A plastering machine presses mortar on a wall with a 2 mm stainless blade 1200 mm long, and this part keeps the blade straight from behind. It fits between the blade's end plates, 1196 mm apart, and rests on two brackets 801 mm apart between centres; behind the blade there is room 50 mm deep, and 70 mm high above the brackets' tops. The mortar pushes back with 700 N spread over the length, the blade should bow by less than 1 mm, vibration and wet mortar are constant, and 400 are needed a year.

Straightness decides this one, not strength. Between the brackets the load gives 0.583 × (801² / 8 − 199² / 2) = 35 N m.

A closed tube of 30 × 40 × 1.5 mm, with its 40 mm side flat on the blade, has a second moment of 29 300 mm⁴ in the direction of the push. Alone it bows back about 0.4 mm between the brackets, and its ends spring about 0.25 mm the other way: 0.65 mm over the whole length, still under 1 mm. It sees 18 MPa; the blade welded to it helps further. The wide side also gives two weld lines 40 mm apart, which support more of the thin sheet.

It is 304 stainless, like the blade, so the welds don't rust in mortar. The tube is sawn square to 1196 mm, and the end plates close it against mortar. It has no holes, because any opening would fill up and set hard.

The part in FreeCAD (millimetres):

```python
"""Trowel tube."""

import FreeCAD as App
import Part
from FreeCAD import Vector

TUBE_WALL = 1.5
TROWEL_L = 1200
TROWEL_T = 2
TROWEL_TUBE = (30, 40)


def rounded_bar(w, h, radius, length):
    """Makes a bar with rounded long edges, centred on the origin."""
    bar = Part.makeBox(w, h, length, Vector(-w / 2, -h / 2, -length / 2))
    long_edges = [e for e in bar.Edges if abs(e.BoundBox.ZLength - length) < 0.01]
    return bar.makeFillet(radius, long_edges)


def box_tube(w, h, wall, length):
    outer = rounded_bar(w, h, 1.5 * wall, length)
    inner = rounded_bar(w - 2 * wall, h - 2 * wall, 0.5 * wall, length)
    return outer.cut(inner)


result = box_tube(*TROWEL_TUBE, TUBE_WALL, TROWEL_L - 2 * TROWEL_T)
Part.show(result)
```
